A robot's motor shaft is located by its rear ball bearing alone. This part holds that bearing's outer ring in the bulkhead. Distances run from the bearing's face toward the motor.

- Bearing: 35 × 47 × 7, outer ring's shoulder Ø43. Its far side rests on a lip.
- Bulkhead bore: M50 × 0.75 thread from 1.2 to 4.0, where the bulkhead ends.
- A Ø39 shaft collar turns inside.
- Motor windings begin at radius 31; the spinning rotor hub begins at 9.5.
- Gear thrust: up to 290 N, either way.
- It is fitted from the motor side before the stator, and must not loosen.
- 1500 a year.

Thrust comes both ways, so the bearing needs a positive clamp; a snap ring would leave play. I use a threaded ring, turned from C45 tube and blackened.

A Ø46.6 nose passes the end of the thread and presses only on the outer ring. The Ø43 bore stays clear of the bearing's seal and leaves 2 mm around the shaft collar.

The M50 × 0.75 thread engages over 2.5 mm, just over three turns. That is ample for 290 N, and thread lock secures it.

The ring stands 1.5 mm out of the bulkhead. Four spanner slots, 3.2 mm wide and 1.5 mm deep, are cut in that part alone, so they take nothing from the engaged thread. It still ends 4 mm short of the rotor hub.

The model, in CadQuery:

```python
"""Arm bearing clamp ring. Screwed in with thread lock, it clamps the rear bearing's outer ring on the bulkhead's lip. In the largest joint the brake nut holds the inner ring on the shaft's collar with 580 N,
so this bearing takes the wave generator's thrust (290 N at peak torque) both ways, and the front one floats."""

import cadquery as cq

CLAMP_RING_OUT, CLAMP_RING_SLOT, CLAMP_RUN_OUT = 1.5, 3.2, 1.2  # the bearing clamp ring stands so far under the bulkhead, with four slots for its spanner; run-out of its thread there

bearing_d, outer_bore = 47, 43
clamp_m, clamp_l = 50, 4


def clamp_ring_profile():
    """z = 0 is the face that bears on the bearing, and the motor lies toward -z; the thread ends 0.3 short of the housing's."""
    bore, nose, r, shoulder, back = outer_bore / 2, bearing_d / 2 - 0.2, clamp_m / 2, -CLAMP_RUN_OUT - 0.3, -clamp_l - CLAMP_RING_OUT
    return [(bore, 0), (nose, 0), (nose, shoulder), (r, shoulder), (r, back), (bore, back)]


part = cq.Workplane("XZ").polyline(clamp_ring_profile()).close().revolve(360, (0, 0, 0), (0, 1, 0))

slot = (
    cq.Workplane("XY")
    .workplane(offset=-clamp_l - CLAMP_RING_OUT)
    .box(clamp_m + 2, CLAMP_RING_SLOT, CLAMP_RING_OUT, centered=(True, True, False))
)
for angle in (0, 90):
    part = part.cut(slot.rotate((0, 0, 0), (0, 0, 1), angle))

result = part
```
